This part closes each end of an ionizer bar and hangs it on a rail. The bar's two ends are alike. Datum: the cap's outer end face, the housing's nose face and the centreline.

The housing, 58 mm deep and 36 mm thick with a 1.5 mm wall, narrows over the front 20 mm to a 15.5 mm nose and ends 2 mm inside. Its back wall has two 2.4 mm holes, 6 mm in and 23 mm apart, for 2.2 x 6.5 mm tapping screws with heads 1.8 mm high.

The rail lies 60 mm behind the nose face, with an M4 screw 10 mm beyond the end face. A power socket, 9.6 mm deep and 10 mm high, is centred 27 mm behind the nose, mouth flush, on an equally deep tongue of a 1.6 mm board, through which its 2.8 mm peg stands out 1 mm. Fingers must lift its plug's latch.

Each end takes a 50 N pull off the rail. Flame class V-0; 6,000 a year.

Because the socket is centred, the cap can be symmetric, and one injection mould in ABS V0 serves both ends.

The cap is a shell about 1.7 mm thick that overlaps the housing by 8 mm with 0.25 mm of play. Two bosses stand inside the housing's back wall. The pull presses that wall onto the bosses; the screws keep the cap on and hold the short joint against tilting. Their heads sink into the back and stay 0.2 mm clear of the rail.

The tab is 5 mm thick with a 4.5 x 9 mm slot, which gives the M4 screw 2.5 mm of adjustment each way. Pockets 2.8 mm deep core it out from behind, except for a 9 mm strip under the washer. With the screw at the slot's far end, that strip sees 50 N x 10.5 mm, or 14 MPa.

The port is a walled pocket of 11.4 x 23 mm, which leaves room for the lifted latch. Its floor closes round the socket.

The model, in CadQuery:

```python
"""End cap."""

from math import radians, sin, tan
import cadquery as cq

DEPTH = 58
THICK = 36
NOSE, SLOPE, BLEND_R, CORNER_R = 15.5, 20, 30, 2
WALL, INNER_R = 1.5, 0.8
RIB_R = 0.4
PILOT_D = 1.75
CAP_L, CAP_WALL, CAP_GAP, CAP_R, DRAFT = 10, 2, 0.25, 1.5, 0.6
TAB_L, TAB_T, TAB_R, EDGE_R = 20, 5, 2.5, 0.6
SLOT_L, SLOT_W = 9, 4.5  # ISO 273 clearance for M4
POCKET_L, POCKET_W, POCKET_H, SEAT_W = 16, 35, 2.8, 9  # coring behind the tab, solid under the M4 washer
PORT_Y, PORT_W, PORT_H = 27, 11.4, 23  # clears a Mini-Fit 2x2 plug, 4.2 pitch, and its lifted latch
WINDOWS = [(10.6, 14), (4.5, 17)]  # the port's floor closes round the header and lets its peg pass
BOSS_W, BOSS_H, BOSS_PITCH, SCREW_IN, HEAD_HOLE = 4.8, 5.5, 23, 6, 4.8
AXIS_Z = THICK / 2 + CAP_WALL
BACK = DEPTH + CAP_WALL
TAPER = tan(radians(DRAFT))


def rounded(plane, points, radii):
    """A closed outline on a workplane, each corner with its own radius (0 keeps it sharp)."""
    points = [cq.Vector(x, y, 0) for x, y in points]
    corners = []
    for i, (point, radius) in enumerate(zip(points, radii)):
        before = (points[i - 1] - point).normalized()
        after = (points[(i + 1) % len(points)] - point).normalized()
        half = before.getAngle(after) / 2
        reach = radius / tan(half)
        middle = point + (before + after).normalized() * (radius / sin(half) - radius)
        corners.append((point + before * reach, middle, point + after * reach, radius))
    start = corners[-1][2]
    outline = plane.moveTo(start.x, start.y)
    for first, middle, last, radius in corners:
        outline = outline.lineTo(first.x, first.y)
        if radius:
            outline = outline.threePointArc((middle.x, middle.y), (last.x, last.y))
    return outline.close()


def rounded_rect(plane, width, height, radius):
    """A centred rectangle with round corners."""
    x, y = width / 2, height / 2
    return rounded(plane, [(-x, -y), (x, -y), (x, y), (-x, y)], [radius] * 4)


def profile(x, grow, corner, back=None, blend=BLEND_R):
    """The bar's tapered outline at x, grown all round."""
    rise = (THICK - NOSE) / 2 / SLOPE
    mitre = grow * ((1 + rise**2) ** 0.5 - rise)
    knee = SLOPE - grow + (grow - mitre) / rise
    half = [(-grow, NOSE / 2 + mitre), (knee, THICK / 2 + grow), (back or DEPTH + grow, THICK / 2 + grow)]
    points = [(y, -z) for y, z in half] + half[::-1]
    radii = [corner, blend, corner, corner, blend, corner]
    return rounded(cq.Workplane("YZ", origin=(x, 0, 0)), points, radii).val()


def back_openings():
    """What opens to the cap's back: the tab's slot and pockets, and two screw holes that sink the heads under the mounting face."""
    openings = (
        cq.Workplane("XZ", origin=(TAB_L / 2, BACK, 0))
        .slot2D(SLOT_L + 2 * TAB_T * TAPER, SLOT_W + 2 * TAB_T * TAPER)
        .extrude(TAB_T, taper=DRAFT)
    )
    x, seat, edge = POCKET_L / 2, SEAT_W / 2, POCKET_W / 2
    for points, radii in (
        ([(-x, seat), (x, seat), (x, edge), (-x, edge)], [0, 0, CAP_R, CAP_R]),
        ([(-x, -edge), (x, -edge), (x, -seat), (-x, -seat)], [CAP_R, CAP_R, 0, 0]),
    ):
        plane = cq.Workplane("XZ", origin=(TAB_L / 2, BACK, 0))
        openings = openings.union(rounded(plane, points, radii).extrude(POCKET_H, taper=2 * DRAFT))
    for d, depth in ((HEAD_HOLE, CAP_WALL), (PILOT_D, CAP_WALL + WALL + BOSS_H)):
        openings = openings.union(
            cq.Workplane("XZ", origin=(-SCREW_IN, BACK, 0))
            .pushPoints([(0, -BOSS_PITCH / 2), (0, BOSS_PITCH / 2)])
            .circle(d / 2)
            .extrude(depth)
        )
    return openings


def cap_body():
    """The cap's outside: its end face is x = 0, and its back is one flat mounting face."""
    rim = profile(-CAP_L, CAP_WALL, CAP_R)
    end = profile(0, CAP_WALL - CAP_L * TAPER, CAP_R, BACK)
    root, tip = (AXIS_Z - (CAP_L + x) * TAPER for x in (-CAP_WALL, TAB_L))
    plan = [(-CAP_WALL, -root), (TAB_L, -tip), (TAB_L, tip), (-CAP_WALL, root)]
    below = (
        cq.Workplane(cq.Plane((0, BACK - TAB_T, 0), (1, TAPER, 0), (-TAPER, 1, 0)))
        .rect(3 * TAB_L, 3 * THICK)
        .extrude(-TAB_T)
    )
    tab = (
        rounded(cq.Workplane("XZ", origin=(0, BACK, 0)), plan, [0, TAB_R, TAB_R, 0])
        .extrude(TAB_T)
        .faces(">Y")
        .edges()
        .sort(lambda e: e.Center().x)[1:]
        .fillet(CAP_R)
        .cut(below)
    )
    tab = tab.faces("<Y").edges().sort(lambda e: e.Center().x)[1:].fillet(EDGE_R)
    return (
        cq.Workplane(obj=cq.Solid.makeLoft([rim, end], True))
        .faces(">X")
        .edges()
        .fillet(EDGE_R)
        .union(tab)
    )


def cap_recess():
    """The room for the housing's end, less the two screw bosses and the wall round the port."""
    depth = CAP_L - CAP_WALL
    flare = depth * TAPER
    floor = profile(-CAP_WALL, CAP_GAP, CORNER_R)
    mouth = profile(-CAP_L, CAP_GAP + flare, CORNER_R + flare, blend=BLEND_R + flare)
    recess = cq.Workplane(obj=cq.Solid.makeLoft([floor, mouth], True))
    port = cq.Workplane("YZ", origin=(-CAP_WALL, PORT_Y, 0))
    recess = recess.cut(
        rounded_rect(port, PORT_W + 2 * WALL, PORT_H + 2 * WALL, INNER_R + WALL).extrude(-depth, taper=DRAFT)
    )
    for z in (-BOSS_PITCH / 2, BOSS_PITCH / 2):
        boss = cq.Workplane("YZ", origin=(-CAP_WALL, DEPTH - WALL - BOSS_H / 2, z))
        recess = recess.cut(rounded_rect(boss, BOSS_H, BOSS_W, RIB_R).extrude(-depth, taper=DRAFT))
    return recess


cap = cap_body().cut(cap_recess()).cut(back_openings())
for width, height, depth in ((PORT_W, PORT_H, CAP_L - WALL), *[(*window, CAP_L) for window in WINDOWS]):
    port = cq.Workplane("YZ", origin=(0, PORT_Y, 0))
    cap = cap.cut(rounded_rect(port, width, height, EDGE_R).extrude(-depth, taper=DRAFT))

result = cap
```
